Under a gate valve's drive, one plate ties two columns together and shares the air between them. Datum: its top face, centred; x across, y along.

- Columns stand on |y| = 83 to 146 where x is above 6, but only on |y| = 132 to 146 where it is below; the rest is an open bay. Threads: M4 at (24, ±90), M5 at (±22, ±137).
- Each column has three sealed air points, inside rings of 10 mm bore: (20, ±112), (13.5, ±125) and (13.5, ±99). Connect the ±125 pair to each other and the ±99 pair to each other. Bring an M5 speed controller from below to each ±112 point.
- An M12 x 1 signal socket goes at (-21.5, -90).
- A switch bracket, 24 wide, stands against the plate at x = -24, y = -114, with M3 screws 14 apart, 3.75 below the top face.
- Covers lie at x = ±30, with M3 screws at y = ±65, 3 below the top face.

Air reaches 0.6 MPa and the plate 105 °C. 300 plates a year.

Four air points lie on the line x = 13.5, so one straight passage would join them all. I run two galleries side by side, at x = 10.5 and 16. Both still open inside the 10 mm rings, with 2.2 mm of metal between them.

They are 3.3 mm holes at mid-thickness of a 7.5 mm plate of 6061-T6, with 2.1 mm above and below. Both start from one end, and the longer is 273 mm deep. That is a gun-drilling job and the plate's main risk, but it avoids a second plate and a long gasket. At 3.3 mm the holes are also right for tapping M4, so set screws plug their ends.

The speed controllers screw in at x = 22, still inside the feed points' rings and 1.85 mm clear of the nearer gallery. A milled notch 6 mm deep and 32 mm long lets the bracket stand inside the cover. The M4 heads are sunk into the underside.

The part in build123d (millimetres):

```python
"""Bottom plate. Here z = 0 is its underside; the brief's datum, the top face, is at z = 7.5."""

from collections import namedtuple
from math import radians, tan
from build123d import *

DRIVE_W = 60
TOP_T = 16
COLUMN_H = 173
BASE_T = 7.5
BASE_CHAMFER = 1
WAIST_STEP = 7
FOOT_X = 22
FOOT_Y = 137
Z_BASE = 23.5
Z_COLUMN = Z_BASE + BASE_T
Z_TOP = Z_COLUMN + COLUMN_H
Z_HOUSING = Z_TOP + TOP_T
COVER_SCREWS = {"top": [(140, Z_HOUSING - 9), (65, Z_HOUSING - 15)], "column": [(144, Z_HOUSING - 90)], "base": [(65, Z_COLUMN - 3)]}  # y, z
GUIDE_Y = 71
GUIDE_T = 12
COLUMN_L = 70
LEAD_ANGLE = 30
Y_COLUMN = GUIDE_Y + GUIDE_T
Y_BORE = Y_COLUMN + COLUMN_L / 2
BASE_L = 2 * (Y_COLUMN + COLUMN_L - WAIST_STEP)
AIR_D = 3.3
SHUT_GALLERY_X = 10.5
OPEN_GALLERY_X = 16
SHUT_RISER, OPEN_RISER, FEED, PORT_X = (12, 5), (12, -17), (17.5, -6), 22  # x, and y outward from the bore
GALLERY_ENDS = [(SHUT_GALLERY_X, SHUT_RISER[1] + 2), (OPEN_GALLERY_X, OPEN_RISER[1] - 2)]
AIR_PORTS = [(PORT_X, side * (Y_BORE + FEED[1])) for side in (-1, 1)]  # to shut, to open
SOCKET = (-21.5, -90)
BRACKET_X = -24
BRACKET_Y = -114
NOTCH_W = 32
NOTCH_R = 3.5
SWITCH_PITCH = 14
PITCH = {3: 0.5, 4: 0.7, 5: 0.8, 6: 1, 8: 1.25, 12: 1}
CLEAR = {3: 3.4, 4: 4.5, 5: 5.5, 6: 6.6, 8: 9}
HEAD_SEAT = {4: (8, 4.4), 5: (10, 5.5), 6: (11, 6.5), 8: (15, 8.5)}
SIDES = (-1, 1)
X, Y, Z = Vector(1, 0, 0), Vector(0, 1, 0), Vector(0, 0, 1)
STANDING = (Align.CENTER, Align.CENTER, Align.MIN)
Holes = namedtuple("Holes", "kind spots way d depth through seat lead_in", defaults=(False, None, 0))


def grid(xs, ys, zs):
    return [(x, y, z) for x in xs for y in ys for z in zs]


def both(*sizes):
    return [side * size for size in sizes for side in SIDES]


def clearance(spots, way, thread, depth, sunk=True):
    return Holes("drill", spots, way, CLEAR[thread], depth, True, HEAD_SEAT[thread] if sunk else None)


def pilot(holes):
    """Diameter and depth of the drilled hole under a thread or a reamed seat."""
    if holes.kind == "tap":
        return round(holes.d - PITCH[holes.d], 1), holes.depth + 1.6 * PITCH[holes.d]
    return (round(holes.d) - 0.2, holes.depth + 0.6) if holes.kind == "ream" else (holes.d, holes.depth)


def at_height(spots, z):
    return [(x, y, z) for x, y in spots]


def on_columns(spots):
    return [(x, side * (Y_BORE + y)) for side in SIDES for x, y in spots]


BASE_SCREWS, FEET = [(24, -28)], [(x, FOOT_Y - Y_BORE) for x in both(FOOT_X)]
BRACKET_SCREWS = [BRACKET_Y + y for y in both(SWITCH_PITCH / 2)]
BASE_HOLES = [
    clearance(at_height(on_columns(BASE_SCREWS), 0), Z, 4, BASE_T),
    clearance(at_height(on_columns(FEET), 0), Z, 5, BASE_T, sunk=False),
    Holes("tap", [(*SOCKET, 0)], Z, 12, BASE_T, True),
    Holes("tap", at_height(AIR_PORTS, 0), Z, 5, BASE_T, True),  # M5 air ports
    Holes("tap", grid([BRACKET_X], BRACKET_SCREWS, [BASE_T / 2]), X, 3, 7),
    Holes("flat", at_height(on_columns(GALLERY_ENDS), BASE_T), -Z, AIR_D, 4.5),
    *[Holes("tap", [(side * DRIVE_W / 2, end * y, z - Z_BASE) for y, z in COVER_SCREWS["base"] for end in SIDES], -side * X, 3, 7) for side in SIDES]]
PLUG_HOLES = Holes("tap", grid((SHUT_GALLERY_X, OPEN_GALLERY_X), [BASE_L / 2], [BASE_T / 2]), -Y, 4, 7)
GALLERIES = [Holes("drill", [(x, BASE_L / 2, BASE_T / 2)], -Y, AIR_D, BASE_L / 2 + Y_BORE + y + 2) for x, y in GALLERY_ENDS]


def flared(d, lead_in):
    return d / 2 + lead_in * tan(radians(LEAD_ANGLE))


def sink(table):
    """Cuts a table of holes into the part being built."""
    for holes in table:
        with Locations(*[Plane(spot, z_dir=holes.way) for spot in holes.spots]):
            for d, depth in sorted({(holes.d, holes.depth), None if holes.through else pilot(holes), holes.seat} - {None}):
                Cylinder(d / 2, depth, align=STANDING, mode=Mode.SUBTRACT)
            if holes.lead_in:
                Cone(flared(holes.d, holes.lead_in), holes.d / 2, holes.lead_in, align=STANDING, mode=Mode.SUBTRACT)


with BuildPart() as part:
    Box(DRIVE_W, BASE_L, BASE_T, align=STANDING)
    chamfer(part.edges().filter_by(Axis.X).group_by(Axis.Z)[0], BASE_CHAMFER)
    with BuildSketch(), Locations((-DRIVE_W / 2, BRACKET_Y)):
        RectangleRounded(DRIVE_W + 2 * BRACKET_X, NOTCH_W, NOTCH_R)
    extrude(amount=BASE_T, mode=Mode.SUBTRACT)
    sink([*BASE_HOLES, *GALLERIES, PLUG_HOLES])

result = part.part
```
